At each end of a motion platform's legs, a shaft turns in a housing and holds the leg's cross pin in an eye. The yearly need is 600.

Datum: where pin and shaft axes cross; distances run back along the shaft.

- Two taper bearings, bore 30 mm, with outer faces at 63 and 117 mm. An M30 x 1.5 locknut, 11.4 mm long, follows.
- A seal with a 50 mm lip sits at 56.5 to 61.5 mm.
- The housing's cover begins at 133 mm.
- Two flanged bushes, 26 mm outside and 11.5 mm long, press into the eye from both sides. Their flanges are 1.4 mm thick, between cheeks 27 mm apart.
- A fork on the pin swings to 49° from the shaft. The floor between its cheeks is 45 mm from the pin and 42 mm wide.
- Force at the pin: 6.4 kN peak, reversing, square to the pin and at 50 to 100° to the shaft.

The load hangs in front of the bearings and bends the shaft most when it stands square to it. At the front bearing's load centre, 66 mm from the pin, the Ø30 journal sees 6.4 kN × 66 mm / 2,651 mm³ = 160 MPa, reversing, beside the shoulder. That is why I take 42CrMo4 and not plain carbon steel. Even so, a sharp shoulder would be too weak: with no radius in its corner, the notch would raise the stress about 2.8 times, to 450 MPa, and turned 42CrMo4, quenched and tempered, endures only about 320 MPa. So a groove of 2 mm radius is turned in the shoulder's face, from Ø30 to Ø38 mm; with it the factor is about 1.8 and the stress 290 MPa, and the bearing still seats outside the groove.

Journal, seal land and thread are turned in one chucking so that they run true. The Ø50 land doubles as the front bearing's shoulder. The ball-shaped eye is also Ø50 and is milled to 24 mm thick: 27 mm less two flanges leaves 0.2 mm of side play.

Behind the eye the neck narrows to 40 x 24 mm, with the long side in the plane of the load. At 49° the corner of the fork's floor would pass it with hardly any gap, so a Ø10 scallop is cut 45 mm from the pin. The neck there keeps 38.5 mm and sees only about 50 MPa. The shaft ends at 130 mm, 3 mm short of the cover.

The model, in build123d:

```python
"""Swivel shaft. Ball-ended eye, seal land, bearing journal and M30 x 1.5 for the locknut.

Origin where pin and shaft axes cross, pin along Y; Z runs toward the eye's tip, so distances back along the shaft are negative.
"""

from build123d import *

POINT = 0.3  # a drill's point, by its diameter
LEAD_IN = 0.5
TAPER_BORE = 30
CONE_FRONT = -63
CONE_REAR = -117
EYE_D, EYE_W, EYE_FLAT, EYE_BORE = 50, 24, 54, 26
NECK_W, NECK_FROM, NECK_BLEND = 40, 10, 10  # rectangular behind the ball
SHAFT_END = -130
NECK_AT, NECK_D = (23.5, -45), 10  # a scallop for the edge of the fork's floor
RELIEF_W, RELIEF_DEEP = 3, 1.1  # thread relief
GROOVE_R = 2  # round groove in the shoulder's face, against fatigue in the journal's corner


def half_section(*points):
    """A profile of (radius, z) to be turned about Z."""
    with BuildSketch(Plane.XZ) as section:
        with BuildLine():
            Polyline(*points, close=True)
        make_face()
    return section.sketch


def drill(at, along, d, depth, point=False, mouth=0.0):
    """A hole from a point on a face; point: it ends in the drill's cone; mouth: its lead-in."""
    r = d / 2
    rim = [(r + mouth, 0), (r, mouth)] if mouth else [(r, 0)]
    with BuildPart(mode=Mode.PRIVATE) as room:
        revolve(half_section((0, 0), *rim, (r, depth), (0, depth + POINT * d * point)), Axis.Z)
    add(room.part.moved(Plane(at, z_dir=along).location), mode=Mode.SUBTRACT)


SIDES = (1, -1)

r, j, relief = EYE_D / 2, TAPER_BORE / 2, CONE_REAR + 1
with BuildPart() as shaft:
    with BuildSketch(Plane.XZ):
        with BuildLine():
            Polyline((r, 0), (r, CONE_FRONT + 1), (r - 1, CONE_FRONT), (j + 2 * GROOVE_R, CONE_FRONT))
            CenterArc((j + GROOVE_R, CONE_FRONT), GROOVE_R, 0, 180)
            Polyline((j, CONE_FRONT),
                     (j, relief), (j - RELIEF_DEEP, relief), (j - RELIEF_DEEP, relief - RELIEF_W), (j, relief - RELIEF_W),
                     (j, SHAFT_END + 1), (j - 1, SHAFT_END), (0, SHAFT_END), (0, r))
            CenterArc((0, 0), r, 0, 90)
        make_face()
    revolve(axis=Axis.Z)
    with Locations(*[(0, s * (EYE_W + EYE_D) / 2, -EYE_FLAT) for s in SIDES]):
        Box(2 * EYE_D, EYE_D, 2 * EYE_D, align=(Align.CENTER, Align.CENTER, Align.MIN), mode=Mode.SUBTRACT)
    for s in SIDES:
        drill((0, s * EYE_W / 2, 0), (0, -s, 0), EYE_BORE, EYE_W / 2, mouth=LEAD_IN)
    with BuildSketch(Plane.XZ):
        with Locations(*[(s * (NECK_W + EYE_D) / 2, -(NECK_FROM + EYE_FLAT) / 2) for s in SIDES]):
            RectangleRounded(EYE_D, EYE_FLAT - NECK_FROM, NECK_BLEND)
    extrude(amount=r, both=True, mode=Mode.SUBTRACT)
    drill((NECK_AT[0], -r, NECK_AT[1]), (0, 1, 0), NECK_D, EYE_D)

result = shaft.part
```
